Liquid dripping on a mixer's deck must not reach the motor through the hole where the moving stem comes out. Please design the seal.

Heights are from the deck's highest ripple. The stem is 20 mm across, from a shoulder at −7.6 mm up to its mouth at +4.7 mm. It circles 2.25 mm off the hole's centre, up to 50 times a second, and hardly turns. The hole is 31 mm across, and a fixed collar round it, 35 mm outside, rises to +2.5 mm. A plastic disc on the stem has its underside at +4.9 mm, moves with it and pulls off upward by hand.

The seal gets wiped with water and 70% ethanol, at 5 to 40 °C, and should come off by hand for cleaning. It should add next to no drag. 3,000 a year.

A bellows fixed to both stem and deck would flex 50 times a second and wear out. This boot is an umbrella instead: it grips only the stem, circles with it and touches nothing fixed.

It is compression moulded in silicone, which bears ethanol and stretches off its core and onto the stem. The bore is 18.6 mm, so it sits stretched by about 7.5% on the 20 mm stem, and the sleeve stands on the stem's shoulder. In the hole about 1.5 mm stays free at the extreme of the orbit.

The roof is 1 mm thick at its edge and, as moulded, passes 0.8 mm above the collar. The skirt has an inside radius of 20.95 mm: collar, 2.25 mm of orbit and 1.2 mm to spare. Its hem, as moulded, ends 0.8 mm above the ripples, well below the collar's top, so a splash would have to turn upward to get in. The top falls slightly outward and holds no liquid. On the stem the sleeve is stretched by some 7% through its wall and so gets about 3.5% shorter: 0.4 mm of the 10.9 mm under the roof. Both gaps of 0.8 mm then shrink to about 0.4 mm, which still clears.

The part in CadQuery (millimetres):

```python
"""Boot. An umbrella that is stretched 7.5% over the moving stem and orbits with it; its skirt hangs clear round the deck's collar.

The z axis is the stem's. Heights count from the bench, so the deck's highest ripple is at 78.8."""

import cadquery as cq

RIPPLES = [(66, 77.5), (62, 77), (57, 78.3), (51.5, 77.1), (45.5, 78.6), (39.5, 76.9), (24, 78.8)]
COLLAR_R, COLLAR_TOP = 17.5, 81.3
THROW = 2.25
BEARING_Z = 59.5
CUP_H = 11.7
MOUTH_Z = 83.5
STEM_R = 10

bore, sleeve, skirt, web = STEM_R - 0.7, STEM_R + 1.1, COLLAR_R + THROW + 1.2, 1
foot, under, hem = BEARING_Z + CUP_H, COLLAR_TOP + 0.8, RIPPLES[-1][1] + 0.8

section = cq.Sketch().polygon([
    (bore, foot), (sleeve, foot), (sleeve, under), (skirt, under), (skirt, hem),
    (skirt + web, hem), (skirt + web, under + web), (bore, MOUTH_Z - 0.1), (bore, foot),
])
for corner, r in (((sleeve, under), 1.5), ((skirt, under), 0.5), ((skirt + web, under + web), 1.5)):
    section = section.vertices(cq.selectors.NearestToPointSelector((*corner, 0))).fillet(r).reset()

boot = cq.Workplane("XZ").placeSketch(section).revolve(360, (0, 0, 0), (0, 1, 0))

result = boot
```
